- Purpose: carry two diode chips of a moulded rectifier, join their undersides to the positive lead and spread their heat.
- Measure x from the rectifier's middle, y up from its underside, z forward from a plane 1.0 mm in front of the heat sink. Nothing may lie behind that plane.
- Chips: 3.3 mm square, soldered to the front at (8.2, 4.4) and (8.2, 10.7), 5.25 W each.
- Lead: 1.25 mm wire, axis x 7.62, z 3.7, leaving downwards. The underside of its 2.2 mm head is at y 1.8. It comes in from the front and may be pulled with 23 N.
- Copper at up to 1000 V ends at x 5.1; keep 0.7 mm off.
- The resin ends at x 11.6, y 0 and 17.3, and z 5.8, with its top corner cut from (11.6, 13.7) to (7.1, 17.3). Keep 0.9 mm inside.
- Current is 11 A rms, and 2,000,000 are needed yearly.

With 10.5 W on one plate, area towards the sink matters most. Both chips share a potential, so one unbroken strip serves them, 4.6 mm wide and 13.8 mm high. It runs from 0.8 mm off the neighbouring copper to 1.1 mm from the resin's side.

The top corner is cut parallel to the resin's, 1.2 mm inside it, which leaves about 58 mm² of flat copper. The chips have 0.65 mm of pad at each side and 3.0 mm between them.

Stamping from 0.6 mm copper strip gives a flat pad and a folded flange in one die. The fold starts 0.45 mm below the lower chip and has a 0.5 mm inside radius. The flange reaches 0.9 mm past the lead's axis and ends in an open fork, 1.5 mm wide. The wire enters from the front, and its head bears on the prongs when pulled.

CAD program (CadQuery, mm):

```python
"""Plus plate."""

from math import atan2, cos, tan
import cadquery as cq

WIDTH, HEIGHT, THICK = 23.2, 17.3, 6.8
FRONT = 2.1  # lead row to the marked face, 1.7 to 2.3 on the KBU outline
BACK = THICK - FRONT  # lead row to the face that sits on the heat sink
CUT_X, CUT_Y = 4.5, 3.6  # cut corner over the plus lead
WALL = 1.2  # resin above and below the plates
BACK_WALL = 1  # resin between the plates and the heat sink, which most of the heat crosses
PITCH = 5.08
LEAD_X = [(i - 1.5) * PITCH for i in range(4)]
PLATE_T, PLATE_BEND_R, CORNER_R = 0.6, 0.5, 0.4
GAP, BAR = 0.8, 2  # resin between two plates; width of the neighbouring copper
FORK_W, PRONG = 1.5, 0.9  # the prongs stand this far past the lead's axis
FORK_Z = BACK - BACK_WALL
FLANGE_Z = FORK_Z + PRONG
SEAT_Y = WALL + PLATE_T  # where a lead's head bears
ROOT_Y = SEAT_Y + PLATE_BEND_R  # where a flange's bend starts
TOP_Y = HEIGHT - WALL
OUTER_X = 10.5
CLEAR_X = 3.1
STEM_X = CLEAR_X + BAR
INNER_X = STEM_X + GAP  # inner edge of the outer flanges
CUT_ANGLE = atan2(CUT_Y, CUT_X)
CUT_LOW = HEIGHT - CUT_Y + (WIDTH / 2 - OUTER_X) * tan(CUT_ANGLE) - WALL / cos(CUT_ANGLE)
CUT_TOP_X = OUTER_X - (TOP_Y - CUT_LOW) / tan(CUT_ANGLE)
PLUS_OUTLINE = [(OUTER_X, ROOT_Y), (OUTER_X, CUT_LOW), (CUT_TOP_X, TOP_Y), (INNER_X, TOP_Y), (INNER_X, ROOT_Y)]
lead_x = LEAD_X[3]

flat = (
    cq.Workplane("XY")
    .polyline(PLUS_OUTLINE)
    .close()
    .extrude(PLATE_T)
    .edges("|Z and (not <Y)")
    .fillet(CORNER_R)
)

bend_z = PLATE_T + PLATE_BEND_R  # where the bend ends
flange = (
    cq.Workplane("YZ", origin=(INNER_X, 0, 0))
    .moveTo(ROOT_Y + PLATE_T / 2, 0)
    .lineTo(ROOT_Y, 0)
    .tangentArcPoint((SEAT_Y - PLATE_T, bend_z), relative=False)
    .lineTo(SEAT_Y - PLATE_T, FLANGE_Z)
    .lineTo(SEAT_Y, FLANGE_Z)
    .lineTo(SEAT_Y, bend_z)
    .tangentArcPoint((ROOT_Y, PLATE_T), relative=False)
    .lineTo(ROOT_Y + PLATE_T / 2, PLATE_T)
    .close()
    .extrude(OUTER_X - INNER_X)
)

fork = (
    cq.Workplane("XZ", origin=(lead_x, SEAT_Y, FLANGE_Z))
    .slot2D(2 * PRONG + FORK_W, FORK_W, 90)
    .extrude(PLATE_T)
)

result = flat.union(flange).cut(fork).edges("|Y").edges(">Z").fillet(CORNER_R)
```
